The boom of a bomb recovery robot has a round steel tube, 30 × 2 mm, along each side. Alone it is too weak in bending. A member is wanted that runs along its underside and stiffens it.

- Datum: the front face of the boom's upright leg, flat for 22 mm between its rounded corners, against which the member ends.
- The side tube ends 767 mm ahead of the datum; the member must reach as far.
- A 6 mm brace meets the member's underside from 240 to 310 mm ahead of the datum.
- Largest bending moment on each side of the boom: 230 N m, in the vertical plane.
- The boom stands in the rain.
- Ten a year.

The 30 mm tube alone has a section modulus of 1,155 mm³, so 230 N m would stress it to 199 MPa, too near the yield of S235. A second tube of 22 × 2 mm, welded along its underside, makes a beam 52 mm deep with about 2,800 mm³. The stress falls to 82 MPa.

At 22 mm the stay just lands wholly on the flat of the leg's face. Round tube of the same steel is sawn square to 767 mm.

The leg closes the rear end and a cap the front, so air would be trapped during welding. A 3 mm hole in one wall, 60 mm from the rear end, lets it out. Left open, at half the tube's height, it would let in rain that can't all drain, and the bare inside of the 2 mm wall would rust. So the hole is welded shut once the boom has cooled, before painting.

CAD program (build123d, mm):

```python
"""Boom stay, about its middle: z runs along it to the rear, where it meets the leg's face at z = 383.5, and y points toward the boom's middle."""

from build123d import *

X, Y, Z = Vector(1, 0, 0), Vector(0, 1, 0), Vector(0, 0, 1)
UP = (Align.CENTER, Align.CENTER, Align.MIN)
BOOM_PIVOT = (130, 620)
BOOM_Y = (-657, 155)
BOOM_VENT = (3, 60)  # diameter, and distance from the tube's rear end; welded shut once the boom has cooled, before painting
STAY, STAY_Y = (22, 2), (BOOM_Y[0], BOOM_PIVOT[0] - 20)  # the second tube under each side tube


def span(ends):
    return ends[1] - ends[0]


def at(x, y, z, up=Z, way=None):
    """The place of a piece whose z points along up and whose x points along way."""
    return Plane((x, y, z), x_dir=way or (Y if abs(up.X) > 0.9 else X), z_dir=up).location


def drill(d, *places, axis=Z, depth=None):
    """Holes in the piece being built: right through along axis, or from each place along axis for depth."""
    with Locations(*[at(*(*p, 0)[:3], axis) for p in places]):
        Cylinder(d / 2, depth or 2000, align=UP if depth else Align.CENTER, mode=Mode.SUBTRACT)


def sleeve(outside, inside, length, edge=0.5):
    """A ring about z = 0; its four edges are broken by edge, or left sharp if that is 0."""
    with BuildPart(mode=Mode.PRIVATE) as ring:
        Cylinder(outside / 2, length)
        Cylinder(inside / 2, length, mode=Mode.SUBTRACT)
        if edge:
            chamfer(ring.edges().filter_by(GeomType.CIRCLE), edge)
    return ring.part


def vented_tube(d, wall, length):
    with BuildPart(mode=Mode.PRIVATE) as tube:
        add(sleeve(d, d - 2 * wall, length, 0))
        drill(BOOM_VENT[0], (0, 0, length / 2 - BOOM_VENT[1]), axis=Y, depth=d)
    return tube.part


result = vented_tube(*STAY, span(STAY_Y))
```
